In a bolt cutter, a pair of plates, one on each face of the jaws, ties two pivot bolts together against a cutting reaction of 25 kN, shared equally. Measured from the plate's middle, the bolts stand at y = +20 and -20 mm with 9.95 mm journals; in the front plate each bolt also has a knurled neck, 10.1 mm over the knurl, to be pressed in, and heads of 14.5 mm and washers of 16 mm bear on the outer faces. The rod being cut comes within 16 mm of the pivot line, the jaws' backs lie about 35 mm from the middle, and the plates' thickness enters directly into the jaws' side play of 0.1 mm; 100,000 plates a year.

Each plate carries 12.6 kN in plain tension. I make it 24.5 mm wide and 4.8 mm thick in C45, which leaves 14.5 x 4.8 = 70 mm² beside a hole and a stress of 180 MPa.

It is pierced and blanked from strip. The holes keep 7.25 mm of metal at the sides, one and a half thicknesses, so they pierce without bulging the edge. They are then reamed to 10 mm, which gives the journals 0.05 mm of play and the knurls something to bite. One hole size lets the same plate serve front and rear.

After toughening, both faces are ground, because any error in thickness goes straight into the side play. The half width of 12.25 mm stays clear of the rod. The ends are arcs of 33 mm radius about the middle, inside the jaws' backs, with 1 mm corners.

The part in CadQuery (millimetres):

```python
"""Strap."""

import cadquery as cq

PIVOT_Y = 20
STRAP_W, STRAP_R, STRAP_CORNER = 24.5, 33, 1
STRAP_T = 4.8
PIVOT_HOLE = 10

strap = (
    cq.Workplane("XY")
    .circle(STRAP_R)
    .extrude(STRAP_T)
    .intersect(
        cq.Workplane("XY").rect(STRAP_W, 2 * STRAP_R + 2).extrude(STRAP_T)
    )
    .edges("|Z")
    .fillet(STRAP_CORNER)
)

pivot_holes = (
    cq.Workplane("XY")
    .pushPoints([(0, PIVOT_Y), (0, -PIVOT_Y)])
    .circle(PIVOT_HOLE / 2)
    .extrude(STRAP_T)
)

result = strap.cut(pivot_holes)
```
